A drum with a mirror in one end and a lamp in the other hangs in this fork under a microscope's stage. The fork swivels on a stud through the arm and carries the lamp's current.
- Datum: where the drum's pivot axis crosses the stud's axis.
- The drum's two bosses end 16.7 mm either side. Pivots are 3.1 mm in diameter; 6 mm spring washers press from outside with 30 N each.
- The drum turns all round. Its longest part sweeps 19.7 mm radius at the middle.
- The stud's seat on the arm is 24.3 mm behind the datum, and its collar takes up 2.3 mm of that. Its 2.6 mm spigot passes through the fork and ends in a 0.4 mm thick head.
- A lip on the arm, 4.45 mm above the stud's axis at its edges, 6 mm to either side, must stop the swivel at 15 degrees.
- 0.35 A passes from pivots to stud.
- 20,000 a year.

A fork of one thickness with one hole in each end and one in the middle is a stamping. I use structural steel strip, 1.2 mm thick, bent round a mandrel. Nickel lies under its black paint, and the eyes and stud seat are masked, so the current has bare contact faces.

The arms stand 33.4 mm apart inside, to fit the drum's bosses. The stud's collar puts the outside of the back at 22 mm. Less 1.2 mm of metal, the inside is at 20.8 mm, and the drum passes the stud's head with about 0.7 mm to spare.

The back is flat for 10 mm, so that collar and head bear squarely, then runs into bends of 11.7 mm inside radius.

The strip is 5.5 mm wide. Turned by 15 degrees, its top edge stands 2.75 / cos 15 + 6 x tan 15 = 4.45 mm above the axis at the lip's edge, which is where it must stop. The ends widen to 6 mm eyes to carry the washers, with 3.25 mm holes for the pivots.

The part in CadQuery (millimetres):

```python
"""Yoke."""

import cadquery as cq

YOKE_T, YOKE_W, YOKE_Y, YOKE_DEEP, YOKE_FLAT, YOKE_EYE = 1.2, 5.5, 16.7, 20.8, 5, 6
STUD_SPIGOT = 2.6
PIVOT_D = 3.1

YOKE_R = YOKE_Y - YOKE_FLAT
YOKE_HOLE = PIVOT_D + 0.15

outer_r = YOKE_R + YOKE_T

# The bent strip: outside of the bends, then back along the inside
yoke = (
    cq.Workplane("XY")
    .moveTo(0, -YOKE_Y - YOKE_T)
    .lineTo(YOKE_DEEP - YOKE_R, -YOKE_Y - YOKE_T)
    .tangentArcPoint((outer_r, outer_r))
    .lineTo(YOKE_DEEP + YOKE_T, YOKE_FLAT)
    .tangentArcPoint((-outer_r, outer_r))
    .lineTo(0, YOKE_Y + YOKE_T)
    .lineTo(0, YOKE_Y)
    .lineTo(YOKE_DEEP - YOKE_R, YOKE_Y)
    .tangentArcPoint((YOKE_R, -YOKE_R))
    .lineTo(YOKE_DEEP, -YOKE_FLAT)
    .tangentArcPoint((-YOKE_R, -YOKE_R))
    .lineTo(0, -YOKE_Y)
    .close()
    .extrude(YOKE_W / 2, both=True)
)

# Eyes at the ends, with the pivot holes through both
for side in (-1, 1):
    eye = cq.Workplane("XZ", origin=(0, side * YOKE_Y, 0)).circle(YOKE_EYE / 2).extrude(-side * YOKE_T)
    yoke = yoke.union(eye)
yoke = yoke.cut(cq.Workplane("XZ").circle(YOKE_HOLE / 2).extrude(YOKE_Y + 2 * YOKE_T, both=True))

# Hole for the stud's spigot
yoke = yoke.cut(
    cq.Workplane("YZ", origin=(YOKE_DEEP - YOKE_T, 0, 0)).circle(STUD_SPIGOT / 2).extrude(3 * YOKE_T)
)

result = yoke
```
